- The handle lever of a circuit breaker is a U with two legs, each 2 mm thick. It swings 30° between two side plates whose inner faces are 34 mm apart.
- Two of these parts, one on each plate, form the lever's pivot in its 5.1 mm bores. Two more stop the legs' edges at the end of the OFF stroke.
- The side plates are 1.5 mm thick and have 3 mm holes. Outside them 0.8 mm is free.
- Between the legs, a toggle that reaches 14.5 mm to each side of the middle swings across the pivot's axis.
- With 120 N at the handle's tip and the springs pulling, the pivot carries about 530 N, or 265 N a side. The OFF stops see no more than that.
- Life is 8,000 greased operations. Yearly need: 240,000.

A pin right through the lever would be simpler, but the toggle swings across the pivot's axis and would hit it. So each side plate gets its own short stud.

- **Body:** 5 mm in diameter and 2.2 mm long. It carries the full 2 mm leg with 0.2 mm to spare, and ends 14.8 mm from the middle, 0.3 mm clear of the toggle.
- **Tenon:** 3 mm, riveted in the plate to a head 4.5 mm across and 0.6 mm high, which fits the 0.8 mm outside. The load acts about 1.2 mm from the plate, so the tenon's root bends at 265 x 1.2 / 2.65 = 120 MPa.
- **Shoulder:** 1 mm wide all round. It seats on the plate and keeps the stud square.

The lever rubs on two studs and strikes the other two, so the material is 16MnCr5, cold headed and case hardened. The tenon stays soft for riveting.

CAD program (OpenSCAD, mm):

```openscad
// Pivot stud.

$fn = 96;

TENON_D = 3;
STUD_D = 5;
HEAD_D = 4.5;
HEAD_H = 0.6;
SHEET_T = 1.5;
LEVER_X = 14.8;
FRAME_X = 17;

STUD_H = FRAME_X - LEVER_X;

// The (radius, z) profile of the stud, its tenon and the head.
rotate_extrude()
    polygon([
        [0, 0],
        [STUD_D / 2, 0],
        [STUD_D / 2, STUD_H],
        [TENON_D / 2, STUD_H],
        [TENON_D / 2, STUD_H + SHEET_T],
        [HEAD_D / 2, STUD_H + SHEET_T],
        [HEAD_D / 2, STUD_H + SHEET_T + HEAD_H],
        [0, STUD_H + SHEET_T + HEAD_H]
    ]);
```
